Four AA cells, 92 g together, lie in a box in a toy robot's belly, and this door shuts the opening beneath them. The opening follows the rounded belly and is 81.3 mm long and 35.5 wide. Two flat ears of the box face down, 68.3 mm apart on the middle line, and hold M2.5 nuts; take their faces as the datum. Round each screw's hole the ear has a recess 5.1 mm wide and 0.9 deep. The lower cells' undersides lie 8 mm below the datum, and the belly's skin about 14 mm in the middle and 6 to 8 at the ears. Toy rules ask that the door opens only with a tool and that whatever holds it stays with it. The robot may fall 0.9 m with its cells in. Yearly need: 100,000.

The ears lie 6 to 8 mm above the skin, so two hollow bosses rise from the door to the ears. In each, the screw's head is sunk in a 5.5 mm well and bears on 1.5 mm of plastic close to the ear. The hole is 2.7 mm: an M2.5 thread passes, but a 4.5 mm clip on the screw's waisted shank does not, so the screw stays with the door.

Moulded ABS, 2 mm thick, follows the belly's curve and stands 0.5 mm proud, with a 0.15 mm gap round the edge. Two cross ribs end 0.2 mm under the cells. Without them the cells' ends, under which the skin curves up, could drop roughly 0.5 to 2.5 mm and strike it in a fall; with them they hardly move. The two screws alone carry that blow, so the door's bending between them has to be proved by drop tests.

CAD program (FreeCAD, mm):

```python
"""Battery door, as it sits in the robot, which faces -y; z points up, and the ears' faces lie at z = 55."""

import math
import FreeCAD as App
import Part
from FreeCAD import Vector

WALL = 2  # of shells
FINE_DRAFT = math.tan(math.radians(0.7))  # on ribs, bosses and bores
S = "smooth"  # marks a point of an outline that the curve runs through without a corner
SEAT = 1.5  # plastic under a screw's head
FLANK_X = 29.5
SPINE = [(-66, 111.5), (-67, 99, S), (-63.5, 84, S), (-55, 69, S), (-43, 55.5, S), (-28, 45, S), (-10, 41.2, S), (10, 41, S), (28, 44), (46, 56.5), (44, 108.3),
         (14, 112), (7, 118, S), (-2, 124.5, S), (-12, 132.5)]
FLANK = [(-52, 107.5), (-52.5, 98), (-49.5, 87), (-43.5, 75.5), (-35.5, 65), (-24, 56.5), (-10, 53.5), (5, 53.5), (17, 55.5), (23, 62), (22, 100), (9, 104), (3, 109), (-5, 115), (-16, 122)]
SWELL = [(0, 0), (8, 0.042), (15, 0.12), (21, 0.27), (25.5, 0.5), (28.3, 0.76), (FLANK_X, 1)]
CELL_D = 14.3
CELL_PITCH = 14.7
BAY_ROOF = 76.3
CELL_DEPTH = 7.4
CELL_LEVELS = (BAY_ROOF - CELL_DEPTH - CELL_PITCH, BAY_ROOF - CELL_DEPTH)
DOOR = [(0, -44), (9, -43.6), (16.4, -37), (17.6, -28), (17.6, 27), (8, 36.6), (0, 37)]  # (x, y)
DOOR_SCREWS, DOOR_EAR = (-35.2, 33.1), 55
CAPTIVE = dict(d=2.5, long=8, head=5, high=2.1, waist=1.9, waist_long=4.8, clear=2.7, boss=7.6)  # the doors' screws
Z = Vector(0, 0, 1)


def contour(points, x):
    """A closed outline (y, z) on the plane at x: straight from corner to corner, curved through the points marked S."""
    edges, run = [], []
    for point in [*points, points[0]]:
        run.append(Vector(x, point[0], point[1]))
        if len(point) == 2 and len(run) > 1:
            if len(run) > 2:
                curve = Part.BSplineCurve()
                curve.interpolate(Points=run, Parameters=[float(k) for k in range(len(run))])
                edges.append(curve.toShape())
            else:
                edges.append(Part.LineSegment(*run).toShape())
            run = run[-1:]
    return Part.Wire(edges)


def polygon(points, z):
    """A closed outline (x, y) with straight sides, at height z."""
    return Part.makePolygon([Vector(p[0], p[1], z) for p in [*points, points[0]]])


def inset(points, by):
    """The same outline, further in."""
    pairs = list(zip(points, [*points[1:], points[0]]))
    hand = math.copysign(1, sum(a[0] * b[1] - a[1] * b[0] for a, b in pairs))
    normals = [Vector(a[1] - b[1], b[0] - a[0], 0).normalize() * hand for a, b in pairs]
    moves = [(m + n) * (by / max(1 + m.dot(n), 0.3)) for m, n in zip([normals[-1], *normals], normals)]
    return [(p[0] + v.x, p[1] + v.y, *p[2:]) for p, v in zip(points, moves)]


def blend(a, b, share):
    return [(p[0] + (q[0] - p[0]) * share, p[1] + (q[1] - p[1]) * share, *p[2:]) for p, q in zip(a, b)]


def both_sides(half):
    """A whole outline from its half at u >= 0."""
    return [*half, *((-p[0], *p[1:]) for p in reversed(half) if p[0])]


def rod(at, way, d, length, draft):
    """A round rod of diameter d at its start; it widens on the way."""
    return Part.makeCone(d / 2, d / 2 + draft * length, length, at, way)


def rib(a, b, top, root, thick=1.1):
    """A rib from a to b, standing along z; it thickens toward its root."""
    across = Vector(a[1] - b[1], b[0] - a[0], 0).normalize() * (thick / 2)
    points = [(p[0] + k * across.x, p[1] + k * across.y) for p, k in ((a, 1), (a, -1), (b, -1), (b, 1))]
    return Part.makeLoft([polygon(points, top), polygon(inset(points, -FINE_DRAFT * abs(root - top)), root)], True, True)


def captive_well(seat):
    """In a door, about the seat of a screw's head, which looks toward -z: the hole, and the well that the head is sunk in."""
    hole, well = CAPTIVE["clear"] / 2, CAPTIVE["head"] / 2 + 0.25
    return rod(seat, -Z, 2 * well, 12, FINE_DRAFT).fuse(Part.makeCylinder(hole, SEAT + 0.2, seat, Z))


def trunk(wall=0.0):
    """The torso's swelling body, a wall further in, from flank to flank."""
    rise = math.dist(SPINE[6][:2], FLANK[6])
    levels = []
    for k, (x, share) in enumerate(SWELL):
        (x0, s0), (x1, s1) = SWELL[max(k - 1, 0)], SWELL[min(k + 1, len(SWELL) - 1)]
        slope = math.atan2((s1 - s0) * rise, x1 - x0) if k else 0
        levels.append((x - wall * (math.sin(slope) if share < 1 else 1), inset(blend(SPINE, FLANK, share), wall * math.cos(slope))))
    half = Part.makeLoft([contour(points, x) for x, points in levels], True, False, False, 8)
    return half.fuse(half.mirror(Vector(0, 0, 0), Vector(1, 0, 0)))


def door_cut():
    return Part.Face(polygon(both_sides(DOOR), 35)).extrude(Z * (61.5 - 35))


inside = [rod(Vector(0, y, DOOR_EAR), -Z, CAPTIVE["boss"], 14, FINE_DRAFT) for y in DOOR_SCREWS]
inside += [rib((-11, y), (11, y), CELL_LEVELS[0] - CELL_D / 2 - 0.2, 38) for y in (-14, 13)]
door = trunk(-0.5).common(door_cut())
door = door.cut(trunk(WALL - 0.5).cut(inside))
door = door.cut([captive_well(Vector(0, y, DOOR_EAR - SEAT)) for y in DOOR_SCREWS])

result = door.removeSplitter()
Part.show(result)
```
